A driverless truck needs a rail round its nose that carries its bump strips, lights and charging contacts. x runs from the centre, y from the front face, z from the floor; s runs along each cheek from its bend.
- Outer face: y 2 out to x ±190, cheeks turned back 10°, sides at x ±349.5, ending before y 175.
- Welded behind it: base frame z 40–46, shelves z 150–160, brackets at x ±100.
- Strips 38 high at z 61; leads in bushes for 8 mm holes at x ±160 and s 30, 55.
- Charging block: M5 at x ±84, z 98 and 124; live screws within x ±40, z 95–127.
- Scanners at x ±305, y 69 look out at z 106, from 70° inward to the flank.
- Lights: five LEDs, 11 apart, about s 125, z 129; M3 posts 20 either side, 12 higher.
- Cover: M4 at x ±168, z 139 and s 74, z 143.
- Push: 1.5 kN. 200 a year.

One strip of 3 mm S235, laser-cut flat and folded four times, follows the whole nose, so every hole is cut before bending and no tool is needed. It stands from z 40 to 160, which lets it meet both the base frame and the shelves that back it against a bump.

The scanners decide its shape. A slot from z 94 to 118 gives their plane 12 mm above and below. It starts at x ±120, where a ray 70° inward crosses the front, and runs open round the corners to the end of each flank. The bands above and below it stay joined by two webs 74 mm wide, one on each side of the window for the charging contacts. Above the slot the flank stops at y 60; below it runs on to y 170.

A window of 92 by 42 keeps the steel at least 5 mm from live screws. The threaded fixings are pressed in, since 3 mm is thin for tapping. Edges are broken by 0.3 mm.

The part in CadQuery (millimetres):

```python
"""Bumper rail."""

import math
import cadquery as cq

SIDES = (-1, 1)
CLINCH_HOLE = {3: 4.2, 4: 5.4, 5: 6.4, 6: 8.7}
EDGE_BREAK = 0.3  # on the cut edges of plates and panels that a hand meets


def tan(degrees):
    return math.tan(math.radians(degrees))


def grid(us, vs):
    return [(u, v) for u in us for v in vs]


def both(half, about=0):
    return about - half, about + half


FLAT_HALF = 190
CHEEK_ANGLE = 10
SKIN = 2
SHELL_SCREWS, CHEEK_SCREW = grid(both(168), [139]), (74, 143)  # x, z; along the cheek, z
RAIL_T, RAIL_HALF, RAIL_REAR, RAIL_Z = 3, 349.5, 60, (40, 160)
FLANK_REAR = 170  # the sides end here below the scan slot, and at RAIL_REAR above it
STRIP_Z = 61
RIBBON_LEAD = 30
RAIL_HOLE = 8
MIDDLE_LEADS, CORNER_LEADS = both(FLAT_HALF - RIBBON_LEAD), (RIBBON_LEAD, RIBBON_LEAD + 25)
BASE_Z = RAIL_Z[0]
BASE_T = 6
BASE_FRAME_TOP = BASE_Z + BASE_T
SCAN_H = 60
SLOT_X, SLOT_Z = 120, both(12, BASE_FRAME_TOP + SCAN_H)  # the scanners look through slots that run open round the rail's corners
LIGHT_AT, LIGHT_Z, LED_PITCH = 125, 129, 11  # along the cheek
LEDS = [LED_PITCH * k for k in range(-2, 3)]
LIGHT_POSTS = grid(both(20), [12])
CHARGE_Z = 111
CHARGE_SCREWS = grid(both(84), both(13))
TERMINAL_WINDOW = (both(46), both(21, CHARGE_Z))


def facing(y):
    """The workplane square to Y at y, looking to the front; its local coordinates are (x, z)."""
    return cq.Workplane("XZ", origin=(0, y, 0))


def window(y, us, vs, depth, radius):
    """A round-cornered block that runs from y to the rear."""
    return (
        facing(y)
        .center(sum(us) / 2, sum(vs) / 2)
        .rect(abs(us[1] - us[0]), vs[1] - vs[0])
        .extrude(-depth)
        .edges("|Y")
        .fillet(radius)
    )


def crease(inset):
    """Where the flat middle meets the right cheek, on a face that lies inset behind the outer one."""
    return FLAT_HALF - inset * tan(CHEEK_ANGLE / 2), inset


def cheek_y(x, inset=0):
    return inset + (x - crease(inset)[0]) * tan(CHEEK_ANGLE)


def on_cheek(side):
    """The workplane on the bumper rail's cheek: x along it from the crease, y up."""
    x, y = crease(SKIN)
    c, s = math.cos(math.radians(CHEEK_ANGLE)), side * math.sin(math.radians(CHEEK_ANGLE))
    return cq.Workplane(cq.Plane(origin=(side * x, y, 0), xDir=(c, s, 0), normal=(s, -c, 0)))


def shifted(points, by):
    return [(u + by[0], v + by[1]) for u, v in points]


def rail_body(inset, half_width, radius):
    """The full body behind one face of the bent sheet."""
    half = [crease(inset), (half_width, cheek_y(half_width, inset)), (half_width, FLANK_REAR)]
    path = [(-x, y) for x, y in reversed(half)] + half
    return (
        cq.Workplane("XY", origin=(0, 0, RAIL_Z[0]))
        .polyline(path)
        .close()
        .extrude(RAIL_Z[1] - RAIL_Z[0])
        .edges("|Z and (not >Y)")
        .fillet(radius)
    )


def bumper_rail_sheet():
    outer = rail_body(SKIN, RAIL_HALF, 2 * RAIL_T)
    inner = rail_body(SKIN + RAIL_T, RAIL_HALF - RAIL_T, RAIL_T)
    front = facing(SKIN)
    part = (
        outer.cut(inner)
        .copyWorkplane(front)
        .pushPoints(SHELL_SCREWS)
        .hole(CLINCH_HOLE[4], RAIL_T)
        .copyWorkplane(front)
        .pushPoints(shifted(CHARGE_SCREWS, (0, CHARGE_Z)))
        .hole(CLINCH_HOLE[5], RAIL_T)
        .copyWorkplane(front)
        .pushPoints(grid(MIDDLE_LEADS, [STRIP_Z]))
        .hole(RAIL_HOLE, RAIL_T)
        .cut(window(SKIN, *TERMINAL_WINDOW, RAIL_T, 3))
    )
    for s in SIDES:
        cheek, light = on_cheek(s), (s * LIGHT_AT, LIGHT_Z)
        part = (
            part.copyWorkplane(cheek)
            .pushPoints(shifted(grid(LEDS, [0]), light))
            .hole(6, RAIL_T)
            .copyWorkplane(cheek)
            .pushPoints(shifted(LIGHT_POSTS, light))
            .hole(CLINCH_HOLE[3], RAIL_T)
            .copyWorkplane(cheek)
            .pushPoints(grid([s * along for along in CORNER_LEADS], [STRIP_Z]))
            .hole(RAIL_HOLE, RAIL_T)
            .copyWorkplane(cheek)
            .pushPoints([(s * CHEEK_SCREW[0], CHEEK_SCREW[1])])
            .hole(CLINCH_HOLE[4], RAIL_T)
            .cut(window(0, (s * SLOT_X, s * (RAIL_HALF + 10)), SLOT_Z, FLANK_REAR, 4))
        )
    above_slot = cq.Workplane("XY", origin=(0, RAIL_REAR, SLOT_Z[1])).box(
        2 * RAIL_HALF, FLANK_REAR - RAIL_REAR, RAIL_Z[1] - SLOT_Z[1], centered=(True, False, False)
    )
    return part.cut(above_slot)


def on_bend(edge):
    """Whether the edge is an upright line where a bend runs out into a flat."""
    at = edge.Center()
    return edge.BoundingBox().zlen > 1 and abs(at.x) > FLAT_HALF - 10 and at.y < RAIL_REAR - 1


sheet = bumper_rail_sheet()
thickness = RAIL_T

result = (
    sheet.edges()
    .filter(lambda e: not e.IsClosed() and abs(e.Length() - thickness) > 0.1 and not on_bend(e))
    .chamfer(EDGE_BREAK)
)
```
